This is the inboard length of a folding drone arm. Measure everything from its inner end.

- A clamp, 8 mm wide, is centred at 7 mm.
- A socket grips it from 85 to 123 mm.
- The fold's collar grips it from 260 mm to a stop at 329 mm.
- All three have bores of 40.2 mm and tighten on 40 mm tube.
- Locating screws enter from the top at 110 and 284 mm. Their 2.8 mm dogs end 18.8 mm from the axis and mustn't stand into the bore.
- Two 4.5 mm leads and one 3 mm lead run inside. A 39 mm foam bung is squeezed into the inner end.

The rotor lifts with up to 150 N, 742 mm from the datum. Hirers will knock the arm, and it is sprayed with pesticide. Make 400 a year.

The clamps fix the outside at 40 mm and the stop fixes the length at 329, so wall and alloy are what is left to choose.

The worst section is the locating hole at 110 mm. There the rotor's 150 N acts at 632 mm, giving 95 N m. A 1.5 mm wall has a section modulus of 1,683 mm³, so the stress is 56 MPa, and up to three times that at the hole's edge: 170 MPa. 6061-T6 yields above 240.

A 1 mm wall would also let the dog stand 0.2 mm into the bore, against the leads. With 1.5 mm it stops 0.3 short.

The tube is sawn from drawn stock, drilled 2.9 mm through its top wall in two places, and anodised.

The part in CadQuery (millimetres):

```python
"""Front inner tube."""

import cadquery as cq

ROOT = 275
FOLD = 510
ARM_D = 40
ARM_WALL = 1.5
ARM_START = 178
SOCKET_KEY = 13
KEY_HOLE = 2.9
TUBE_STOP = 3
INNER_KEY = -48

length = FOLD - TUBE_STOP - ARM_START
keys = (ROOT + SOCKET_KEY - ARM_START, FOLD + INNER_KEY - ARM_START)


def key_holes(places, d=4):
    """For the screws that clock an arm tube."""
    return (
        cq.Workplane("XY", origin=(0, 0, ARM_D / 2 - 4))
        .pushPoints([(x, 0) for x in places])
        .circle(d / 2)
        .extrude(8)
    )


result = (
    cq.Workplane("YZ")
    .circle(ARM_D / 2)
    .circle(ARM_D / 2 - ARM_WALL)
    .extrude(length)
    .cut(key_holes(keys, KEY_HOLE))
)
```
